- Seat for the fixed end of a small beam load cell, which measures how hard a hand pushes a lifting grip up or down.
- Datum: the grip's axis, and the top of the steel plate that carries this part.
- Cell: 12.7 mm wide, along the line y = 14 mm, with its underside 8 mm above the plate. M4 screws pass down through it at x = 33 and 42 mm into the plate.
- The cell's bending zone ends at x = 26.5 mm and must hang free.
- A hexagon pillar, 8 mm across flats, stands at x = 36, y = 0.
- Load: 100 N up or down at the cell's free end, x = 0. Any give in the seat spoils the reading.
- Inside a closed case; 150 a year.

A solid block gives less than two loose spacers, and it holds the cell level across both screws. Bright flat bar already has the flat, parallel faces this needs, so the pad is sawn from S235 bar, drilled and zinc plated.

It is 8 mm high, to fill the gap under the cell. Its 20 mm length runs from x = 27.5 to 47.5 mm. It thus starts 1 mm beyond the bending zone, supports both screws and leaves the measuring part free.

The width is 12 mm, just inside the cell's 12.7 mm, and the side stays 4 mm clear of the pillar. Two 4.5 mm holes, 9 mm apart, let the M4 screws clamp cell, pad and plate together.

The part in CadQuery (millimetres):

```python
"""Cell pad. The solid seat of the grip cell's fixed end"""

import cadquery as cq

GRIP_CELL_AT = [(0, 14), (33, 14), (42, 14)]
CELL_PAD_L = 20
CELL_PAD_W = 12
CELL_PAD_T = 8

CELL_PAD_HOLES = GRIP_CELL_AT[1:]
(x1, y1), (x2, y2) = CELL_PAD_HOLES

result = (
    cq.Workplane("XY")
    .center((x1 + x2) / 2, (y1 + y2) / 2)
    .box(CELL_PAD_L, CELL_PAD_W, CELL_PAD_T, centered=(True, True, False))
    .faces(">Z")
    .workplane(origin=(0, 0, 0))
    .pushPoints(CELL_PAD_HOLES)
    .hole(4.5)
)
```
